- Holds a small roller that keeps the upper run of a rubber track from sagging.
- Measured from the top of the track beam and the middle of the track. The beam is a channel folded from 4 mm steel. It reaches 77 to each side, and its top is flat to 69; the part is welded to it.
- The roller's axle lies across the beam, 68 above it. Its inboard end, a 28 mm spacer, bears on the part 72 from the middle and is held there by an M12 bolt. The outboard end is free.
- The roller is 106 in diameter, and its rims reach 64 to each side.
- Load: 300 N downward at the roller's middle, from track and roller with jolts.
- Mud, grass and water.
- 400 a year, two on each machine.

The axle is held at one end only, so the part has to resist 300 N × 72 mm = 21.6 N m. I make it an angle of 6 mm S235, laser-cut and folded once.

The upright is 70 mm wide at the bottom and narrows to a 22 mm radius round the 13 mm hole. Across the middle of the hole 33.7 mm of width is left, with a modulus of 202 mm³, so the stress is about 107 MPa. Full width at the fold brings it down to 51 MPa.

The foot turns outward beneath the roller. It reaches 46 mm from the upright's bearing face and gives a broad welded base on the beam. It is 6 mm thick where there are 15 mm under the roller, which leaves 9. The upright stands 8 mm from the nearest rim. The piece is tumbled, welded on and powder-coated with the frame.

The part in build123d (millimetres):

```python
"""Carrier stand. An angle on the track beam; the carrier roller's axle stands out from it.
z = 0 is the beam's top. y = 0 is the upright's bearing face, 72 inboard of the track's middle, and +y runs outward"""

from build123d import *

CARRIER_Z = 236
BEAM_TOP = 168
STAND_T, STAND_W = 6, 70
CLEAR = {3: 3.2, 5: 5.5, 6: 6.6, 8: 9, 10: 11, 12: 13}


def corner_at(sketch, point):
    return sketch.vertices().sort_by_distance(tuple(Vector(point)))[0]


def folded(points, t, r, plane):
    """Section of a folded sheet: the points run along one face, and the metal lies to their left."""
    near = [Vector(p) for p in points]
    lefts = [(b - a).normalized().rotate(Axis.Z, 90) for a, b in zip(near, near[1:])]
    turns = list(zip(lefts[:1] + lefts, lefts + lefts[-1:]))
    far = [p + (a + b) * (t / (1 + a.dot(b))) for p, (a, b) in zip(near, turns)]
    with BuildSketch(plane) as section:
        Polygon(*[(p.X, p.Y) for p in near + far[::-1]], align=None)
        for p, q, (a, b) in list(zip(near, far, turns))[1:-1]:
            inside, outside = (q, p) if a.cross(b).Z > 0 else (p, q)
            fillet(corner_at(section, outside), r + t)
            fillet(corner_at(section, inside), r)
    return section.sketch


high = CARRIER_Z - BEAM_TOP
with BuildPart() as stand:
    extrude(folded([(-STAND_T, high + 30), (-STAND_T, 0), (46, 0)], STAND_T, 8, Plane.YZ), STAND_W / 2, both=True)
    with BuildSketch(Plane.XZ):
        with BuildLine():
            crown = CenterArc((0, high), 22, 15, 150)
            Polyline(crown @ 1, (-STAND_W / 2, 36), (-STAND_W / 2, -1), (STAND_W / 2, -1), (STAND_W / 2, 36), crown @ 0)
        make_face()
        with Locations((0, high)):
            Circle(CLEAR[12] / 2, mode=Mode.SUBTRACT)
    extrude(amount=60, both=True, mode=Mode.INTERSECT)

result = stand.part
```
